Two or three fingers squeeze this half of a pair of scissors with up to 100 N. From the pivot axis, blade along -y and sliding face at z = 0, the grip holds a 1.5 mm steel blade with tang corners at (6.7,14.5), (-1.7,27), (-0.9,46), (-3.3,46), (-5.8,30), (-17.5,30) and (-6.7,21), 3 mm holes at (-5,25) and (0,12), and a countersunk 2.5 mm hole at (0,-7); it clears an 8 mm disc spring and pin head up to z = 3, and seats a 10.7 mm cap at z = 3.3. A soft lining, 1.3 to 2.3 mm thick, surrounds a 47 x 19 mm finger opening centred near (-9,60); below z = 0 the other half fills everything ahead of a line from (3.5,28) to (-9.5,14.5), above z = 0 its root stands behind a line through (3.5,28), (6,22) and (10.5,15.5), and its loop, which must stop the closing, passes (5,53), (9,62.5) and (15.5,71); 500,000 a year.

ABS is moulded straight over the tang, which saves a fitting step at this volume. It fills the blade's holes at (-5,25) and (0,-7), which anchor it, and it bonds to a soft lining and welds to a cap. The hole at (0,12) stays open, for a locating pin of the mould.

The loop straddles the sliding plane, so the squeeze does not twist the blade. The grip stands 4.2 mm above that plane at the pivot, and reaches 4.9 mm to each side of it at the far end. Round the pivot the plastic lies only on the blade's outer side, 0.2 mm back from the sliding face, so that only steel rubs.

The flanks roll in by 1.8 to 2.4 mm toward the faces, which suits the fingers and frees the mould. Inside the loop a broad ridge at mid-height keys the lining.

A 10 mm long pad stands about 2 mm proud and meets the other loop at (10.5,65). With nothing between the blades it takes about 90 N. The cap's well is 10.8 mm across at its ledge, with an 8.6 mm bore below for the spring.

The part in FreeCAD (millimetres):

```python
"""Finger handle."""

import math
import FreeCAD as App
import Part
from FreeCAD import Vector

BLADE_T = 1.5
BLADE_L = 61
HEEL, TIP = (-6, -9), (-1.6, -BLADE_L)  # the ends of the cutting edge: closed, it lies behind the other blade's back
BLADE = [(*HEEL, 20), (*TIP, 1.4), (2.4, -BLADE_L, 2), (5, -42, 170), (6.7, 0, 50)]
FINGER_TANG = [(6.7, 14.5, 4), (-1.7, 27, 8), (-0.9, 46, 1.1), (-3.3, 46, 1.1), (-5.8, 30, 5), (-17.5, 30, 1.2), (-6.7, 21, 6)]
FINGER_ANCHOR = (-5, 25)
ANCHOR_D = 3
NOSE_ANCHOR, NOSE_ANCHOR_D, NOSE_SINK_D = (0, -7), 2.5, 3.9  # countersunk in the sliding face: its plug holds the boss down
LOCATOR, LOCATOR_D, LOCATOR_TIP = (0, 12), 3, 0.8  # takes the mould's second pin, whose tip leaves a pit in the plastic
BOSS_H = 4.2  # half the thickness at the pivot
TAPER = 0.008  # the handles thicken toward the loops
RELIEF = 0.2  # the plastic stands back from the sliding face
CROWN = [(0, 0), (0.3, 0.07), (0.6, 0.22), (0.85, 0.5), (0.97, 0.8), (1, 1)]  # a flank's section: (share of the height, share of the roll)
NOSE = [(9, 7.5, 1.8), (8, -2, 1.8), (5.5, -7, 2), (0, -9, 2.2), (-5.5, -7, 2), (-8, -2, 1.8), (-9, 7.5, 1.8)]
FINGER_LOOP = [(-9.5, 16, 1.8), (-11.5, 22, 2), (-17, 26.5, 2.2), (-23, 32.5, 2.4), (-27.5, 41.5, 2.4), (-29, 52, 2.4), (-27.5, 64, 2.4),
               (-23, 75, 2.4), (-14.5, 84, 2.4), (-2.5, 89, 2.4), (7, 87, 2.4), (12, 80, 2.4), (11.5, 70.5, 2.4), (6.5, 62, 2.4),
               (2.5, 53.5, 2.4), (0.5, 44, 2.4), (0.5, 35, 2.2), (2, 28.5, 2)]
FINGER_NECK = [(5, 22, 1.8), (9.5, 15.5, 1.8)]
FINGER_SHOULDER = []  # straight
PAD_AT, PAD_ANGLE = (10.5, 65), -32  # the closing stop, where it meets the thumb loop
PAD_L, PAD_DEPTH, PAD_ROLL, PAD_DRAFT = 10, 5, 3.2, 0.3
FINGER_LINER = [(-11.5, 29, -13, 35.5, 2.3), (-18, 32, -18, 37.5, 2.3), (-23, 39.5, -21, 43, 1.5), (-25.5, 50.5, -22.5, 52, 1.5),
                (-24.5, 61.5, -21, 62, 1.5), (-20, 72, -17, 71.5, 1.5), (-12, 80.5, -10, 78.5, 1.8), (-1.5, 84.5, -2, 81.5, 2),
                (5.5, 82.5, 3.5, 80, 2), (8.5, 76, 6, 75, 1.5), (7, 68, 4, 68.5, 1.5), (2.5, 61.5, 0, 62.5, 1.3),
                (-1.5, 53.5, -4, 54.5, 1.3), (-3, 45, -6, 46, 1.3), (-3.5, 37, -7, 40.5, 1.3), (-6, 31, -9.5, 36.5, 2)]
RIDGE = [(0, 0), (0.6, 0.15), (0.85, 0.85), (1.05, 1)]  # its section: (share of the height, share of the way from crest to rim)
DOME_H = 0.7
WELL_R, WELL_DRAFT = 5.4, 0.04
LEDGE_R, LEDGE_Z = 4.3, 3.3  # the cap is welded to this ledge, clear of the rivet
LIE = BOSS_H + DOME_H  # the top of the cap's dome above the sliding face


def blade(tang, anchor):
    """A blank with the holes that the plastic fills."""
    corners = BLADE + tang
    points, rounds = [Vector(*c[:2]) for c in corners], []
    for k, (point, corner) in enumerate(zip(points, corners)):
        radius = corner[2]
        a, b = (points[k - 1] - point).normalize(), (points[(k + 1) % len(points)] - point).normalize()
        half = a.getAngle(b) / 2
        reach = radius / math.tan(half)
        middle = point + (a + b).normalize() * (radius / math.sin(half) - radius)
        rounds.append((point + a * reach, middle, point + b * reach))
    edges = []
    for arc, following in zip(rounds, rounds[1:] + rounds[:1]):
        edges.append(Part.Arc(*arc).toShape())
        edges.append(Part.LineSegment(arc[2], following[0]).toShape())
    steel = Part.Face(Part.Wire(edges)).extrude(Vector(0, 0, BLADE_T))
    for at, d in ((anchor, ANCHOR_D), (NOSE_ANCHOR, NOSE_ANCHOR_D)):
        steel = steel.cut(Part.makeCylinder(d / 2, BLADE_T, Vector(*at, 0)))
    sink = Part.makeCone(NOSE_SINK_D / 2, NOSE_ANCHOR_D / 2, (NOSE_SINK_D - NOSE_ANCHOR_D) / 2, Vector(*NOSE_ANCHOR, 0))
    return steel.cut(sink)


def inset(rows, depths):
    """The points of a closed outline, each moved inward by its depth."""
    points, moved = [Vector(*row[:2]) for row in rows], []
    for k, (point, depth) in enumerate(zip(points, depths)):
        a, b = (point - points[k - 1]).normalize(), (points[(k + 1) % len(points)] - point).normalize()
        mitre = (a + b) * (1 / (1 + a.dot(b)))
        moved.append(point + Vector(mitre.y, -mitre.x, 0) * depth)
    return moved


def lifted(points, rise):
    """Points raised to a share of the way from the parting to the upper face (1) or the lower (-1)."""
    return [Vector(p.x, p.y, RELIEF + rise * (BOSS_H + TAPER * p.y) - abs(rise) * RELIEF) for p in points]


def spline(points, knots, periodic=False):
    curve = Part.BSplineCurve()
    curve.interpolate(Points=points, PeriodicFlag=periodic, Parameters=knots)
    return curve.toShape()


def section(rows, points, rise, corners=None):
    """A section at one height: splines from corner to corner, or one closed spline."""
    points = lifted(points, rise)
    knots = [0.0]
    for a, b in zip(rows, rows[1:] + rows[:1]):
        knots.append(knots[-1] + math.dist(a[:2], b[:2]))
    if not corners:
        return Part.Wire([spline(points, knots, True)])
    spans = zip(corners, corners[1:] + [len(rows)])
    return Part.Wire([spline((points + points[:1])[a:b + 1], knots[a:b + 1]) for a, b in spans])


def loft(sections):
    """A smooth solid through the sections."""
    return Part.makeLoft(sections, True, False, False, 8)


def grip(loop, neck, shoulder):
    """A solid handle: on the boss's side of the parting it runs on round the pivot, on the other it ends at a shoulder."""
    end = len(loop) - 1
    halves = []
    for side, rows, corners in ((1, loop + neck + NOSE, [0, end, end + len(neck)]), (-1, loop + shoulder, [0, end])):
        sections = [section(rows, inset(rows, [row[2] * share for row in rows]), side * rise, corners) for rise, share in CROWN]
        halves.append(loft(sections))
    return halves[0].fuse(halves[1])


def stop_pad():
    place = App.Placement(Vector(*PAD_AT, 0), App.Rotation(Vector(0, 0, 1), PAD_ANGLE))
    halves = []
    for side in (1, -1):
        sections = []
        for rise, share in CROWN:
            front, half = -PAD_ROLL * share, PAD_L / 2 - PAD_DRAFT * rise
            corners = [place.multVec(Vector(x, y, 0))
                       for x, y in ((front, -half), (front, half), (-PAD_DEPTH, half), (-PAD_DEPTH, -half))]
            sections.append(Part.makePolygon(lifted(corners, side * rise), True))
        halves.append(loft(sections))
    return halves[0].fuse(halves[1])


def seat(rim):
    """The room that a liner and its finger hole take in a handle; it narrows to a broad ridge at the parting."""
    mouth, waist = [Vector(*row[:2]) for row in rim], [Vector(*row[2:4]) for row in rim]
    crest = [b + (a - b).normalize() * row[4] for a, b, row in zip(mouth, waist, rim)]
    levels = [(-rise, share) for rise, share in RIDGE[:0:-1]] + RIDGE
    sections = [section(rim, [a + (b - a) * share for a, b in zip(crest, mouth)], rise) for rise, share in levels]
    return Part.makeLoft(sections, True, True)


def well():
    """The recess for a cap, with a ledge, and a narrower bore down to the steel."""
    bore = Part.makeCone(LEDGE_R, LEDGE_R + WELL_DRAFT, LEDGE_Z)
    recess = Part.makeCone(WELL_R, WELL_R + WELL_DRAFT, LIE - LEDGE_Z, Vector(0, 0, LEDGE_Z))
    return bore.fuse(recess)


body = grip(FINGER_LOOP, FINGER_NECK, FINGER_SHOULDER).fuse(stop_pad()).removeSplitter()
steel = blade(FINGER_TANG, FINGER_ANCHOR)
pit = Part.makeCone(LOCATOR_D / 2, LOCATOR_D / 4, LOCATOR_TIP, Vector(*LOCATOR, BLADE_T))

result = body.cut(seat(FINGER_LINER)).cut(steel).cut(well()).cut(pit)
Part.show(result)
```
